- Input shaft of a strain wave reducer: 1 N m from the motor, up to 6,500 rpm, cables through its middle.
- Heights run forward from the reducer's rear face. The shaft reaches from −5 to 46.5 mm.
- Motor side: 30 h7 end, six M3 threads on a 25.5 mm circle from 0°; bore 21 H7.
- Two bearings, 30 mm bore, 7 mm wide, pressed on from the ends: from 8.5 and from 33.5 mm.
- Flexible bearing, 35.5 mm bore, from 24 to 32 mm. The shaft must bend it 0.3 mm out at two opposite places and 0.3 mm in between. Its cage, 41 to 45 mm across, can work out rearward from 24.3 mm.
- A loose collar on the shaft, from 32 to 33.5 mm, stands between the inner rings of the flexible bearing and the front bearing.
- Seal lips for 30 mm run within 0.3 to 5.3 and 41.2 to 46.2 mm.
- Axial thrust about 190 N either way.
- The shop grinds only round faces.
- 5,000 a year.

Play between cam and shaft would upset the mesh, so both are one piece. It is turned from quenched and tempered 42CrMo4 tube.

The cam measures 36.1 by 34.9 mm and consists of 16 arcs. It cannot be ground, so it is finish-milled, set true on the ground journals. The seal tracks, ground with the journals, are hard chromed, 0.02 mm thick. Hardening them by induction could distort the cam between them.

The journals are 30.01 mm for a press fit. The ends are 29.99 mm, so the bearings slide over the seal tracks before they grip. Undercuts 1 mm wide let the grinding wheel run out.

A 38 mm shoulder takes the flexible bearing's rearward thrust. Behind it a 43 mm flange stops the cage after 0.8 mm. Forward thrust goes through the collar into the front bearing, so the cam ends 0.5 mm short of the collar and leaves it to bear on the ring.

Between the 21 mm bore and the 30 mm outside, the M3 threads keep only 0.75 mm of wall on each side, and about 0.35 mm at their chamfered mouths. For 1 N m over six screws I accept that.

The model, in FreeCAD:

```python
"""Hollow shaft. Input shaft and oval cam in one piece; the journals lie within k6, the ends within h7."""

import math
import FreeCAD as App
import Part
from FreeCAD import Vector

SHAFT_END_Z = -5.0
BOSS_Z = 46.5
SHAFT_D = 30.0  # h7, takes the pulley or rotor
BORE_D = 21.0  # H7, the way for the robot's cables
LEAD_IN = 0.3
ROOT_FILLET = 0.6  # in corners that would start a crack
PRESS = 0.01
INPUT_PCD, INPUT_BOLTS = 25.5, 6
THREAD_D, THREAD_PITCH = 3.0, 0.5
TAP_DRILL_D = THREAD_D - THREAD_PITCH
THREAD_DEPTH, TAP_DRILL_DEPTH = 6.0, 7.5
THREAD_SINK_D = 3.2
DRILL_POINT = 140
MODULE = 0.3
CAM_RISE = MODULE
BALL_Z = 28.0
SEAL_WIDTH = 5.0
SEAL_SUNK = 0.3
SHAFT_LEAD = 0.5
FRONT_SEAL_Z = BOSS_Z - SEAL_SUNK - SEAL_WIDTH
BEARING_WIDTH = 7.0
REAR_BEARING_Z = 8.5
SPRING_FITTED = 2.0
SPRING_Z = REAR_BEARING_Z - SPRING_FITTED
HUB_Z = REAR_BEARING_Z + BEARING_WIDTH
CAM_D, CAM_ARCS = 35.5, 16  # mean diameter; the arcs follow a two-lobe cosine within 0.001
WAVE_WIDTH = 8.0
WAVE_Z = BALL_Z - WAVE_WIDTH / 2
CAM_END_Z = WAVE_Z + WAVE_WIDTH - 0.5
CAM_SHOULDER_D = 38.0
CAGE_STOP_D, CAGE_STOP_Z, CAGE_STOP_WIDTH = 43.0, 22.0, 1.5
SHAFT_BODY_D = 33.0
UNDERCUT_D, UNDERCUT_WIDTH = 29.5, 1.0


def half_section(*corners):
    """The face that a round piece is revolved from; corners are (diameter, height)."""
    points = [Vector(d / 2, 0, z) for d, z in corners]
    return Part.Face(Part.makePolygon(points + points[:1]))


def revolve(section):
    return section.revolve(Vector(0, 0, 0), Vector(0, 0, 1), 360)


def band(bore, outside, z0, z1):
    return half_section((bore, z0), (outside, z0), (outside, z1), (bore, z1))


def rims(piece, *corners):
    """The circular edges of a piece at these (diameter, height)."""
    circles = [e for e in piece.Edges if isinstance(e.Curve, Part.Circle)]
    return [e for e in circles for d, z in corners
            if abs(2 * e.Curve.Radius - d) < 1e-4 and (e.Curve.Center - Vector(0, 0, z)).Length < 1e-4]


def polar(radius, angle):
    return radius * math.cos(math.radians(angle)), radius * math.sin(math.radians(angle))


def circle_of(pcd, count, angle, z, down=False):
    """Places on a bolt circle in the face at z; down: that face looks to the rear."""
    turn = App.Rotation(Vector(1, 0, 0), 180 if down else 0)
    return [App.Placement(Vector(*polar(pcd / 2, angle + k * 360 / count), z), turn) for k in range(count)]


def point_length(d):
    return d / 2 / math.tan(math.radians(DRILL_POINT / 2))


def tapped_hole():
    """Section of a blind M3 hole with its tap drill."""
    sink = (THREAD_SINK_D - THREAD_D) / 2
    return half_section((0, 0), (THREAD_SINK_D, 0), (THREAD_D, -sink), (THREAD_D, -THREAD_DEPTH), (TAP_DRILL_D, -THREAD_DEPTH),
                        (TAP_DRILL_D, -TAP_DRILL_DEPTH), (0, -TAP_DRILL_DEPTH - point_length(TAP_DRILL_D)))


def holes(piece, section, places):
    """Cuts a hole of this section at each place in the piece."""
    hole = revolve(section)
    return piece.cut([hole.transformed(place.toMatrix()) for place in places])


def track_lead(d, z, way, length=SHAFT_LEAD, depth=LEAD_IN):
    """Section of what the lead-in takes off the end of a seal's track."""
    return half_section((d - 2 * depth, z), (d + 2 * depth, z), (d + 2 * depth, z - 2 * way * length))


def oval_point(mean_d, angle):
    """The point of the cam's curve whose normal lies at this angle to the long axis, X."""
    twice = math.radians(2 * angle)
    x, y = polar(mean_d / 2 + CAM_RISE * math.cos(twice), angle)
    dx, dy = polar(-2 * CAM_RISE * math.sin(twice), angle + 90)
    return Vector(x + dx, y + dy, WAVE_Z)


def oval_arcs(mean_d):
    step = 360 / CAM_ARCS
    return [Part.Arc(*[oval_point(mean_d, (k + part) * step) for part in (-0.5, 0, 0.5)]).toShape() for k in range(CAM_ARCS)]


def oval(mean_d):
    """The cam's curve, or one parallel to it. It is as long round as the circle of mean_d."""
    return Part.Wire(oval_arcs(mean_d))


end, journal, stop_z = SHAFT_D - PRESS, SHAFT_D + PRESS, CAGE_STOP_Z + CAGE_STOP_WIDTH
shaft = revolve(half_section((BORE_D, SHAFT_END_Z), (end, SHAFT_END_Z), (end, SPRING_Z), (journal, SPRING_Z), (journal, HUB_Z),
                             (SHAFT_BODY_D, HUB_Z), (SHAFT_BODY_D, CAGE_STOP_Z), (CAGE_STOP_D, CAGE_STOP_Z), (CAGE_STOP_D, stop_z),
                             (CAM_SHOULDER_D, stop_z), (CAM_SHOULDER_D, WAVE_Z), (journal, WAVE_Z), (journal, FRONT_SEAL_Z),
                             (end, FRONT_SEAL_Z), (end, BOSS_Z), (BORE_D, BOSS_Z)))

cam = Part.Face(oval(CAM_D + PRESS)).extrude(Vector(0, 0, CAM_END_Z - WAVE_Z))
cam = cam.makeChamfer(LEAD_IN, [e for e in cam.Edges if abs(e.CenterOfMass.z - CAM_END_Z) < 1e-4])
cam = cam.cut(Part.makeCylinder(BORE_D / 2, BOSS_Z - SHAFT_END_Z, Vector(0, 0, SHAFT_END_Z)))
shaft = shaft.fuse(cam).removeSplitter()

for z in (HUB_Z - UNDERCUT_WIDTH, CAM_END_Z):  # run-out for the grinding wheel
    shaft = shaft.cut(revolve(band(UNDERCUT_D, SHAFT_BODY_D, z, z + UNDERCUT_WIDTH)))
shaft = shaft.makeFillet(ROOT_FILLET, rims(shaft, (SHAFT_BODY_D, CAGE_STOP_Z)))
for z, way in ((SHAFT_END_Z, -1), (BOSS_Z, 1)):
    shaft = shaft.makeChamfer(LEAD_IN, rims(shaft, (BORE_D, z)))
    shaft = shaft.cut(revolve(track_lead(end, z, way)))
shaft = holes(shaft, tapped_hole(), circle_of(INPUT_PCD, INPUT_BOLTS, 0, SHAFT_END_Z, down=True))

result = shaft
Part.show(result)
```
